The welding torch is a straight copper tube, 20 mm in diameter. One piece must hold it on its carrier plate and also feed it with 630 A for up to 20 minutes without a pause.

Take the torch's axis as x, with x = 0 midway between the carrier's bolts. The carrier's face lies 20 mm below the axis. Two M6 bolts go through from top to bottom at x ±13, 20 mm to one side. They also hold a seam probe, whose foot covers x -20 to 20 on the upper face of one head and sits under the carrier on the other. That foot has a 12 mm hole at x 0, 20 mm to the other side. The welding lead ends in a lug with a 30 mm round palm and a 10.5 mm hole, for an M10 x 20 bolt.

The torch must slide out for service. It gets hot and dusty. Twelve a year.

A slit block does both jobs: it grips the tube all round, and the grip makes the contact. Brass conducts well enough, does not grow an insulating skin as aluminium does, and mills cleanly.

The block is 40 mm high, which puts the axis 20 mm above the carrier and leaves 10 mm of wall over the bore. A 2 mm slit opens one side. Two M6 screws at x -38 and 0 close it, threaded in the lower half. The front one is reached through the hole in the probe's foot.

The lug cannot share the top face with the probe, so the block runs back to x -55. The M10 thread is at x -38, where the 30 mm palm clears the foot by 3 mm. It is blind, 17 mm deep, and passes the bore with 3 mm of wall.

The resulting length of 75 mm gives about 4,560 mm² around the tube, less the slit, so 630 A means only 0.14 A/mm² if the whole bore touches.

CAD program (OpenSCAD, mm):

```openscad
// Torch clamp. A slit block that holds the torch and feeds it with current; the torch's axis is x.

$fn = 96;

JAW_SPAN = [-55, 20];
JAW_W = 56;
JAW_H = 40;
JAW_SCREW_Y = 20;
JAW_SLIT = 2;
JAW_BOLTS = [for (x = [-13, 13]) [x, -JAW_SCREW_Y]];
PINCH_X = [-38, 0];
LUG_AT = [-38, -18];
TORCH_D = 20;
PITCH = [[5, 0.8], [6, 1], [8, 1.25], [10, 1.5], [12, 1.75], [16, 2], [20, 2.5], [24, 3]];
CLEAR = [[5, 5.5], [6, 6.6], [8, 9], [10, 11], [12, 13.5], [16, 17.5]];

eps = 0.01;
half = JAW_H / 2;
jaw_l = JAW_SPAN[1] - JAW_SPAN[0];

// A hole of a given depth, down from the origin.
module bore(d, depth) {
    translate([0, 0, -depth])
        cylinder(d = d, h = depth + eps);
}

// A blind tapped hole, drilled three pitches deeper than the thread.
module blind_tap(d, depth) {
    pitch = lookup(d, PITCH);
    core = round((d - pitch) * 10) / 10;
    deep = depth + 3 * pitch;
    rotate_extrude()
        polygon([
            [0, eps],
            [0, -deep - 0.3 * core],
            [core / 2, -deep],
            [core / 2, -depth],
            [d / 2, -depth],
            [d / 2, eps]
        ]);
}

difference() {
    translate([JAW_SPAN[0], -JAW_W / 2, -half])
        cube([jaw_l, JAW_W, JAW_H]);

    // torch
    translate([JAW_SPAN[1], 0, 0])
        rotate([0, 90, 0])
            bore(TORCH_D, jaw_l + eps);

    // slit
    translate([JAW_SPAN[0] - eps, 0, -JAW_SLIT / 2])
        cube([jaw_l + 2 * eps, JAW_W / 2 + eps, JAW_SLIT]);

    // bolts, right through
    for (p = JAW_BOLTS)
        translate([p[0], p[1], half])
            bore(lookup(6, CLEAR), JAW_H + eps);

    // pinch screws: clearance above the slit, 6 mm holes below it
    for (x = PINCH_X) {
        translate([x, JAW_SCREW_Y, half])
            bore(lookup(6, CLEAR), half);
        translate([x, JAW_SCREW_Y, -half])
            rotate([180, 0, 0])
                bore(6, half);
    }

    // lug
    translate([LUG_AT[0], LUG_AT[1], half])
        blind_tap(10, 17);
}
```
